- Joins a robot forearm's central bar to the turning housing of its roll drive.
- Datum: the housing's end face, and the roll axis.
- Housing: 51 mm across, with a 32 mm recess 1.2 mm deep and six M3 screws on a 44 mm circle, put in from the bar's side after the bar is on.
- Bar: 24 mm hexagon with a 14.96 mm pilot, 1.5 mm long, and six M3 threads on a 20.5 mm circle.
- A fixed cable sleeve, 8.4 mm outside, comes up the middle while this part turns round it. Two thin leads pass 19.6 mm from the axis, midway between two of the outer screws.
- Motors stand all round, from 31 mm radius outward.
- Load: 14 N m of bending from the payload, and up to 5.4 N m of roll torque.
- Quantity: 40 a year.

Two bolt circles that are screwed from opposite sides call for a plain adapter disc, turned from 6061 bar and drilled on the mill. The bar is fixed first, with M3 screws countersunk from below so that they vanish into the joint. The disc then goes on the housing with screws sunk from above, outside the hexagon.

The rim is 4 mm thick and 53.4 mm across, well inside the motors. A 31.96 mm pilot centres it in the housing's recess. It is only 0.9 mm long, so it ends 0.3 mm short of the floor and the disc seats on its rim alone. That is the widest base against tipping.

The bar's pilot drops into a 15 mm recess, 1.7 mm deep. With 14 N m tipping the hexagon about its edge, the most loaded inner screw takes about 250 N. An 8.8 mm bore clears the sleeve by 0.2 mm all round, and a milled slot passes the leads.

The part in build123d (millimetres):

```python
"""Forearm foot. Carries the forearm's spine on the roll housing. z runs along the roll axis from the bar to the housing, whose end face lies at z = 7."""

from build123d import *

PLAY = 0.2  # between faces that turn past each other
LEAD_IN = 0.3
FOOT_Z = 72
HEX_PILOT = 15
HEX_SCREWS = 20.5
ROLL_Z = 24
CARRIER_TOP = 7
ROLL_TOP = 51
ROLL_BODY = 25.5
FOOT_SCREWS = 44
Z = Vector(0, 0, 1)
CUT = Mode.SUBTRACT
BASE = (Align.CENTER, Align.CENTER, Align.MIN)


def peg(d, at, along, length, mode=Mode.ADD):
    with Locations(Plane(at, z_dir=along)):
        Cylinder(d / 2, length, align=BASE, mode=mode)


def hole(d, at, along, depth, lead_in=0):
    peg(d, at, along, depth, CUT)
    if lead_in:
        with Locations(Plane(at, z_dir=along)):
            Cone(d / 2 + lead_in, d / 2, lead_in, align=BASE, mode=CUT)


def outline(*corners):
    """A flat face; a corner is (a, b), or (a, b, radius) where it is rounded."""
    face = Face(Wire.make_polygon([c[:2] for c in corners]))
    for a, b, radius in (c for c in corners if len(c) > 2):
        face = face.fillet_2d(radius, [face.vertices().sort_by_distance((a, b, 0))[0]])
    return face


def panel(a0, a1, b0, b1, radius=0):
    return outline(*((a, b, radius) if radius else (a, b) for a, b in ((a0, b0), (a1, b0), (a1, b1), (a0, b1))))


def along_z(face, z0, z1, mode=Mode.ADD, at=Location()):
    extrude(at * Pos(0, 0, z0) * face, z1 - z0, dir=Plane(at).z_dir, mode=mode)


def turn(*profile, mode=Mode.ADD):
    """Revolves corners (radius, z) about z."""
    revolve(Plane.XZ.location * outline(*profile), Axis.Z, mode=mode)


def station(angle, radius=0, z=0):
    """A place round the forearm, its x pointing outward; 0 degrees is the palm side."""
    return Rot(0, 0, angle - 90) * Pos(radius, 0, z)


def circle_of(diameter, count, z, first=0):
    return [station(first + 360 * k / count, diameter / 2, z).position for k in range(count)]


FOOT_TOP = ROLL_Z + ROLL_TOP - FOOT_Z
FOOT_SINK = CARRIER_TOP + 0.9
LEAD_STATION, LEAD_GROOVE = -150, 19.6  # where the leads of motor and encoder leave


def lead_slot(inner, z0, z1):
    along_z(panel(inner, LEAD_GROOVE + 2, -2.2, 2.2, 2.1), z0, z1, CUT, station(LEAD_STATION))


SLEEVE = 8.4

bore, pilot, rim = SLEEVE / 2 + PLAY, HEX_PILOT / 2, ROLL_BODY + 1.2
with BuildPart() as part:
    turn((bore, FOOT_SINK), (15.68, FOOT_SINK), (15.98, FOOT_SINK - 0.3), (15.98, CARRIER_TOP), (rim, CARRIER_TOP), (rim, FOOT_TOP + 0.3), (rim - 0.3, FOOT_TOP), (pilot + LEAD_IN, FOOT_TOP), (pilot, FOOT_TOP + LEAD_IN), (pilot, FOOT_TOP + 1.7), (bore, FOOT_TOP + 1.7))
    for p in circle_of(HEX_SCREWS, 6, FOOT_SINK, 30):
        hole(3.4, p, -Z, 10, 1.66)
    for p in circle_of(FOOT_SCREWS, 6, FOOT_TOP):
        hole(3.4, p, Z, 10, 1.66)  # countersunk from the bar's side
    lead_slot(16.6, FOOT_TOP, CARRIER_TOP)

result = part.part
```
